- Metal end of an insulating link that lifts a switch blade. It joins a 14 mm glass-fibre rod to an adjustable eye.
- Datum: the end face toward the eye. The eye's M10 shank normally reaches 15 mm in, must be adjustable both ways, and has a lock nut that bears on this face.
- Rubber is later moulded over the part, 34 mm outside, and must be at least 4 mm thick.
- Metal shortens the insulation, so keep within 62 mm of length.
- Worst pull or push: 3.4 kN, if one blade sticks and takes the whole 150 N m of its shaft where the crank's effective lever is shortest, 44 mm.
- The rod must not be drilled or notched. Outdoor use.
- Needed: 1,800 a year.

Glass-fibre rod that may not be drilled is best gripped by crimping, and that needs a soft, ductile sleeve. So I use S235, turned from bar and zinc-plated.

The outside is 25 mm, which leaves 4.5 mm of rubber. From one end a 14 mm bore goes 28 mm deep, twice the rod's diameter, for the crimp; the wall there is 5.5 mm. From the other end an M10 thread runs 18 mm deep, so the shank can go 3 mm deeper than its usual 15 mm, or be backed out, to set the link's length. With the tap's run-out and the drill's point, that hole ends 3 mm short of the rod's bore, so no moisture gets through to the glass fibre. Together this makes 56 mm.

At 3.4 kN the crimped wall, 337 mm², sees about 10 MPa; the grip on the rod is what a pull test must prove.

The part in build123d (millimetres):

```python
"""Link ferrule."""

from math import radians, sin, tan
from build123d import *

COARSE = {2.5: 0.45, 3: 0.5, 4: 0.7, 5: 0.8, 6: 1, 8: 1.25, 10: 1.5, 12: 1.75, 16: 2, 20: 2.5}  # ISO 261 pitches
TAP_RUNOUT = 3  # pitches that a blind hole is drilled past its thread
LINK_FERRULE_D = 25
LINK_FERRULE_L = 56
LINK_CORE_D = 14
LINK_GRIP = 28
LINK_THREAD = (10, 18)
UP = (Align.CENTER, Align.CENTER, Align.MIN)


def outline(*corners):
    """A face through corners (x, y) or (x, y, radius)."""
    corners = [(*c, 0)[:3] for c in corners]
    points = [Vector(x, y) for x, y, _ in corners]
    ends, edges = [], []
    for k, (p, (_, _, radius)) in enumerate(zip(points, corners)):
        back, on = (points[k - 1] - p).normalized(), (points[(k + 1) % len(points)] - p).normalized()
        half = radians(back.get_angle(on)) / 2
        reach = radius / tan(half)
        ends.append((p + back * reach, p + (back + on).normalized() * (radius / sin(half) - radius) if radius else None, p + on * reach))
    for (start, middle, end), (following, _, _) in zip(ends, ends[1:] + ends[:1]):
        if middle is not None:
            edges.append(Edge.make_three_point_arc(start, middle, end))
        if (following - end).length > 1e-5:
            edges.append(Edge.make_line(end, following))
    face = Face(Wire(edges))
    return face if face.normal_at().Z > 0 else -face


def profile(*corners):
    """The half section (r, z) of a round piece."""
    return Plane.XZ * outline(*corners)


def steps(start, *lengths, bore=0, edge=0.5):
    """The half section of a shaft from z = start, each length as (diameter, z of its end), with both ends chamfered."""
    corners, z = [], start
    for d, end in lengths:
        corners += [(d / 2, z), (d / 2, end)]
        z = end
    (first, _), (last, _), way = corners[0], corners[-1], 1 if z > start else -1
    if edge:
        corners = [(first - edge, start), (first, start + way * edge), *corners[1:-1], (last, z - way * edge), (last - edge, z)]
    return profile((bore / 2, start), *corners, (bore / 2, z))


def sink(d, depth, way, *places):
    """Holes of a given depth, from places along way."""
    with Locations(*[Plane(Vector(*p), z_dir=way) for p in places]):
        Cylinder(d / 2, depth, align=UP, mode=Mode.SUBTRACT)


def tap_drill(d):
    return round(d - COARSE[d], 1 if d > 3 else 2)


def drill_point(d):
    return 0.3 * d


def blind_drill(d, depth, way, *places):
    """Holes that end in the drill's point."""
    sink(d, depth, way, *places)
    with Locations(*[Plane(Vector(*p), z_dir=way).offset(depth) for p in places]):
        Cone(d / 2, 0, drill_point(d), align=UP, mode=Mode.SUBTRACT)


def blind_tap(d, depth, way, *places):
    sink(d, depth, way, *places)
    blind_drill(tap_drill(d), depth + TAP_RUNOUT * COARSE[d], way, *places)


with BuildPart() as ferrule:
    revolve(steps(-LINK_FERRULE_L, (LINK_FERRULE_D, 0)))
    sink(LINK_CORE_D, LINK_GRIP, (0, 0, 1), (0, 0, -LINK_FERRULE_L))
    blind_tap(*LINK_THREAD, (0, 0, -1), (0, 0, 0))

result = ferrule.part
```
